Hold a depth camera behind the front wall of a cart's body, so that it looks straight ahead through an opening there.

Datum: the top of the horizontal plate below the camera, under the camera's rear face; x forward.

- The camera is 84 mm wide, 21 mm high and weighs 60 g. Its middle is at z = 13.5.
- It has two M3 threads in the rear face, 45 mm apart, and a USB-C socket between them, whose plug goes in from behind.
- The plate has M4 threads at x = -26, y = ±22.5, and ends at x = -43.
- Free height above the plate: 75 mm.
- Camera and support are joined on the bench and go in together from behind.
- Loads are the camera's weight and a tug on its cable.
- Hidden, dry place; 300 a year.

The camera is fixed from behind and the plate lies below, so an angle with one bend joins them. Loads are small: 2 mm 5052 aluminium is ample. The blank is laser-cut, bent and tumbled, and stays bare because nobody sees it.

The upright stands against the camera's rear face and is 24 mm high, level with the camera's top. It has two 3.4 mm holes 45 mm apart, and between them a slot of 18 x 10 mm that lets the plug's body through.

The foot runs back 36 mm, 7 mm short of the plate's end. Its two 4.5 mm holes are at x = -26, also 45 mm apart. The screw heads therefore stand on both sides of the plug and its cable, and a driver reaches them from above with the plug in place. At 64 mm wide, the bracket stays hidden behind the 84 mm camera.

The part in FreeCAD (millimetres):

```python
"""Front camera bracket."""

import math

import FreeCAD as App
import Part
from FreeCAD import Vector

SOFFIT_Z = 262
SKIN = 2  # thickness of the bracket, and of the plate below it
CLEAR = {3: 3.4, 4: 4.5, 6: 6.6, 8: 8.4}
CAMERA_H = 21
CAMERA_Z = 277.5
CAMERA_SCREWS = 45
CAMERA_PLUG_WAY = (18, 10)
CAMERA_FOOT, CAMERA_FOOT_SCREW, CAMERA_BRACKET_W = 36, 26, 64


def bent(foot, height, y, t=SKIN):
    """The section of a bent sheet: the metal lies left of the line, and the inside radius is one thickness."""
    centre = Vector(-2 * t, y, 2 * t)
    middle = Vector(math.sqrt(0.5), 0, -math.sqrt(0.5))
    outside = Part.Arc(Vector(-2 * t, y, 0), centre + middle * (2 * t), Vector(0, y, 2 * t))
    inside = Part.Arc(Vector(-t, y, 2 * t), centre + middle * t, Vector(-2 * t, y, t))
    upright = Part.makePolygon([Vector(0, y, 2 * t), Vector(0, y, height), Vector(-t, y, height), Vector(-t, y, 2 * t)])
    base = Part.makePolygon([Vector(-2 * t, y, t), Vector(-foot, y, t), Vector(-foot, y, 0), Vector(-2 * t, y, 0)])
    return Part.Face(Part.Wire([outside.toShape()] + upright.Edges + [inside.toShape()] + base.Edges))


def camera_holes(z):
    length, width = CAMERA_PLUG_WAY
    r = width / 2
    s = length / 2 - r
    slot = Part.Wire([
        Part.LineSegment(Vector(0, -s, z - r), Vector(0, s, z - r)).toShape(),
        Part.Arc(Vector(0, s, z - r), Vector(0, s + r, z), Vector(0, s, z + r)).toShape(),
        Part.LineSegment(Vector(0, s, z + r), Vector(0, -s, z + r)).toShape(),
        Part.Arc(Vector(0, -s, z + r), Vector(0, -s - r, z), Vector(0, -s, z - r)).toShape(),
    ])
    holes = [Part.Face(slot).extrude(Vector(-SKIN, 0, 0))]
    for y in (-CAMERA_SCREWS / 2, CAMERA_SCREWS / 2):
        holes.append(Part.makeCylinder(CLEAR[3] / 2, SKIN, Vector(0, y, z), Vector(-1, 0, 0)))
    return holes


z = CAMERA_Z - SOFFIT_Z - SKIN
section = bent(CAMERA_FOOT, z + CAMERA_H / 2, -CAMERA_BRACKET_W / 2)
bracket = section.extrude(Vector(0, CAMERA_BRACKET_W, 0))
foot_holes = [
    Part.makeCylinder(CLEAR[4] / 2, 3 * SKIN, Vector(-CAMERA_FOOT_SCREW, y, -SKIN))
    for y in (-CAMERA_SCREWS / 2, CAMERA_SCREWS / 2)
]
bracket = bracket.cut(camera_holes(z) + foot_holes)

result = bracket
Part.show(result)
```
